- Carries an A4 sign frame on top of a pole, and should hardly be noticed. Datum: the pole's top end, on its axis.
- Pole: aluminium tube, 9.4 mm across within 0.03, pushed in by hand. The clip's lower end, 24.5 mm below the datum, is also the pole's lower stop, on a flat ring with a 9.7 mm hole, at up to 100 N.
- Frame: its straight lower edge is a rim 9.5 mm thick and 5.5 high, with outer edges rounded to 2 mm. Above the rim it steps in to 7.5 mm. The card shows from 12 mm above the lower edge and must stay clear.
- The buyer pushes the frame in without tools and can take it out again.
- Loads: a resting hand, 10 N down; 4.2 N when the stand is lifted; a 100 N pull at the upper stop.
- Wiped with household cleaner. 50,000 a year.

Clear ABS, injection moulded, is springy enough for a snap and lets the frame show through.

The frame sits between two jaws, 66 mm long and 1.7 thick. A 29 mm lip on each hooks over the rim's step and pinches the thinner part by 0.2 mm a side, which stops the frame from sliding along. Each jaw opens by 1.2 mm to let the rim pass. Two rails lift the rim 4.5 mm off the floor, so the jaws are about 10 mm long and the strain is 1.5 × 1.7 × 1.2 / 10² = 3 %, to be tested. The clip covers 8.5 mm of the frame, short of its window.

In the 12 mm cup below, three parallel ribs grip the tube, 0.1 mm tight. The walls are only about 1 mm, so the bore is held to ±0.05 mm. The lasting stress has to be tested with cleaner. The ribs alone miss the 100 N pull: the loosest cup slips at an estimated 18 N. So a 2.5 × 12 mm spring pin goes through cup and tube, 12 mm below the datum. The cup has a 3 mm hole for it through both walls, front to back, and the tube's designer is asked for a 2.5 mm hole to match, also through both walls. The pin grips the tube and bears on the cup's walls with 100 / (2 × 2.5 × 1.1) = 18 MPa, under half of the yield stress of clear ABS, about 45 MPa.

CAD program (CadQuery, mm):

```python
"""T-clip. Its origin is on the pole's axis at the underside of the channel's floor, 0.5 mm above the pole's top end."""

from math import radians, tan
import cadquery as cq

DRAFT, CORE_DRAFT = 1, 0.5
LEAD = 0.5  # lead-in at the mouth of a seat
SEAT_RIBS, SEAT_RIB, SEAT_PLAY = 3, 2, 0.1  # a push-fit seat is clear of its tube and grips it on crush ribs
INNER_D = 9.4
RIM_W = 5.5
STEP_EDGE = 0.3
RIM_T, FLANGE_T = 9.5, 7.5
CLIP_L, CLIP_H = 66, 15
CUP_D, CUP_L, CUP_DEPTH = 12, 25, 24.5
CUP_GRIP = 0.1
PIN_HOLE, PIN_AT = 3, 12  # for a 2.5 x 12 spring pin through cup and tube, measured down from the pole's top end
JAW_T, CLIP_FLOOR, CLIP_R = 1.7, 2, 2
RAIL_W, RAIL_Y, RAIL_TOP = 1.7, 2.1, 6.5
LIP_L, JAW_RIB_W, JAW_RIB_H = 29, 1.2, 0.3
LIP_HOOK, LIP_NOSE = 10, 0.5  # slope of the underside that hooks over the rim, height of the face on the flange
LIP_PINCH = 0.2  # the flange holds each jaw this far open


def ribbed_seat(diameter, depth, steps):
    # the room for a tube's end, from its floor up: a drafted bore with parallel V ribs, whose crests give; a step is a grip and its length
    seat = cq.Workplane("XY").circle((diameter + SEAT_PLAY) / 2).extrude(depth, taper=-CORE_DRAFT)
    for grip, length in steps:
        ribs = (
            cq.Workplane("XY")
            .polarArray((diameter - grip) / 2 + SEAT_RIB, 0, 360, SEAT_RIBS)
            .polygon(4, 2 * SEAT_RIB)
            .extrude(length)
            .faces(">Z")
            .edges()
            .chamfer(LEAD)
        )
        seat = seat.cut(ribs)
    return seat


jaw, nose, root = RIM_T / 2, FLANGE_T / 2 - LIP_PINCH, CLIP_FLOOR / 2
step, slope = RAIL_TOP + RIM_W, tan(radians(LIP_HOOK))
tip = step + (jaw - STEP_EDGE - nose) * slope

clip = (
    cq.Workplane("ZX")
    .center(CLIP_H / 2, 0)
    .rect(CLIP_H, CLIP_L)
    .extrude(jaw + JAW_T, taper=DRAFT)
    .faces(">Y")
    .edges("<Z")
    .fillet(CLIP_R)
)
channel = (
    cq.Sketch()
    .push([(0, CLIP_FLOOR + CLIP_H / 2)])
    .rect(2 * jaw, CLIP_H)
    .reset()
    .vertices()
    .fillet(1)
)
clip = clip.cut(
    cq.Workplane("YZ").placeSketch(channel).extrude(CLIP_L / 2, both=True, taper=-CORE_DRAFT)
)

# the lip hooks over the frame's rim and pinches its flange, at any place along a closed side
back = jaw + JAW_T / 2
lip = (
    cq.Workplane("YZ")
    .polyline([
        (nose, tip),
        (back, tip - (back - nose) * slope),
        (back, CLIP_H - LEAD),
        (jaw, CLIP_H - 0.1),
        (nose, tip + LIP_NOSE),
    ])
    .close()
    .extrude(LIP_L / 2, both=True)
)
jaw_rib = (
    cq.Workplane("XZ", origin=(0, back, 0))
    .center(0, (CLIP_R + tip) / 2)
    .rect(JAW_RIB_W, tip - CLIP_R)
    .extrude(-JAW_T / 2 - JAW_RIB_H, taper=DRAFT)
)

# the frame stands on two rails, which thin toward their ends
rail_x = CLIP_L / 2 - LEAD
rail_end = RAIL_W / 2 - rail_x * tan(radians(CORE_DRAFT))
rail = (
    cq.Workplane("XY", origin=(0, RAIL_Y, root))
    .polyline([
        (-rail_x, -rail_end),
        (0, -RAIL_W / 2),
        (rail_x, -rail_end),
        (rail_x, rail_end),
        (0, RAIL_W / 2),
        (-rail_x, rail_end),
    ])
    .close()
    .extrude(RAIL_TOP - root)
)
clip = clip.union(lip).union(jaw_rib).union(rail).mirror("XZ", union=True)

cup = cq.Workplane("XY", origin=(0, 0, -CUP_L)).circle(CUP_D / 2).extrude(CUP_L + CLIP_R)
seat = (
    ribbed_seat(INNER_D, CUP_DEPTH, [(CUP_GRIP, CUP_DEPTH)])
    .rotate((0, 0, 0), (1, 0, 0), 180)
    .translate((0, 0, CUP_DEPTH - CUP_L))
)
# the pin carries a pull that the ribs can't hold; its hole runs front to back, as the mould opens
pin_hole = (
    cq.Workplane("XZ", origin=(0, 0, CUP_DEPTH - CUP_L - PIN_AT))
    .circle(PIN_HOLE / 2)
    .extrude(CUP_D, both=True)
)
result = clip.union(cup).cut(seat).cut(pin_hole)
```
